- Joins a turbomolecular pump's side port to the backing pump's hose.
- Zero is the port's face; the pump's round body stands up to 2 mm above it nearby.
- Port: M18 × 1, tapped 10.5 deep, in a 25 mm spot face. A recess, 22 mm across and 1.5 deep, holds an 18 × 2 O-ring that the stub must cover.
- Outer end: DN 16 KF, 30 mm outside, recess 17.2 × 2.5, rim 3 thick, back sloped 15°. A hinged clamp has to close behind it.
- The hose is clamped and released often, and pulls sideways.
- Gas at about 1 mbar flows through; the passage should not fall below 12 mm.
- Fore-vacuum inside, one bar outside. 1,500 a year.

Frequent clamping wears the sealing face and the sloped back, so the stub is stainless 304 and not the softer aluminium. It is turned in one piece, threaded and broached.

The gas passage doubles as the key socket: a 12 mm hexagon right through, with 125 mm² of opening. No spanner flats are needed outside, where the clamp goes. At the thread relief, 16.6 mm across, the hexagon's corners leave 1.4 mm of wall, the thinnest place.

A 24 mm collar covers the O-ring recess and seats on the port's face, which squeezes the 2 mm cord by 25 %. The relief lets it seat fully. The collar is 6.5 mm long; the 19 mm neck behind the flange then leaves another 6.5 mm for the clamp. The whole stub stands 17.5 mm out of the port, with 8 mm of shank inside, 6 mm of it threaded.

The part in build123d (millimetres):

```python
"""Foreline stub."""

from math import radians, tan
from build123d import *

EDGE = 0.3
LEAD_IN = 0.5
STUB_THREAD = (18, 1)
THREAD_L = 8
KF_D, KF_RIM, KF_TAPER, KF_RECESS_D, KF_RECESS = 30, 3, 15, 17.2, 2.5
STUB_L, STUB_NECK_D, STUB_HEX = 17.5, 19, 12
STUB_COLLAR_D, STUB_COLLAR_L = 24, 6.5
STUB_RELIEF = (16.6, -2, 0)
KF_BACK = STUB_L - KF_RIM - (KF_D - STUB_NECK_D) / 2 * tan(radians(KF_TAPER))
CUT = Mode.SUBTRACT


def boss(d, z0, z1, mode=Mode.ADD):
    """A cylinder on the z axis, between two heights."""
    with Locations((0, 0, (z0 + z1) / 2)):
        Cylinder(d / 2, abs(z1 - z0), mode=mode)


def bore(d, z0, z1):
    boss(d, z0, z1, CUT)


def turned(*points, mode=Mode.ADD):
    """Revolves a section of (diameter, z) points."""
    with BuildSketch(Plane.XZ) as section:
        Polygon(*[(d / 2, z) for d, z in points], align=None)
    revolve(section.sketch, Axis.Z, mode=mode)


def groove(mouth_d, root_d, z0, z1):
    turned((mouth_d, z0), (root_d, z0), (root_d, z1), (mouth_d, z1), mode=CUT)


def hexagon(across_flats, z0, z1, mode=Mode.ADD):
    with BuildSketch(Plane.XY.offset(z0)) as section:
        RegularPolygon(across_flats / 2, 6, major_radius=False)
    extrude(section.sketch, z1 - z0, mode=mode)


def rims(piece, *places):
    """The circular edges at these (diameter, z)."""
    return [e for e in piece.edges().filter_by(GeomType.CIRCLE) for d, z in places
            if abs(2 * e.radius - d) < 1e-3 and (e.arc_center - Vector(0, 0, z)).length < 1e-3]


with BuildPart() as stub:
    boss(STUB_THREAD[0], -THREAD_L, 0)
    groove(STUB_THREAD[0], *STUB_RELIEF)
    boss(STUB_COLLAR_D, 0, STUB_COLLAR_L)
    turned((0, 0), (STUB_NECK_D, 0), (STUB_NECK_D, KF_BACK), (KF_D, STUB_L - KF_RIM), (KF_D, STUB_L), (0, STUB_L))
    bore(KF_RECESS_D, STUB_L - KF_RECESS, STUB_L)
    chamfer(rims(stub, (STUB_THREAD[0], -THREAD_L), (STUB_COLLAR_D, STUB_COLLAR_L)), LEAD_IN)
    chamfer(rims(stub, (KF_D, STUB_L)), EDGE)
    hexagon(STUB_HEX, -THREAD_L, STUB_L, CUT)  # the gas passage also takes the key

result = stub.part
```
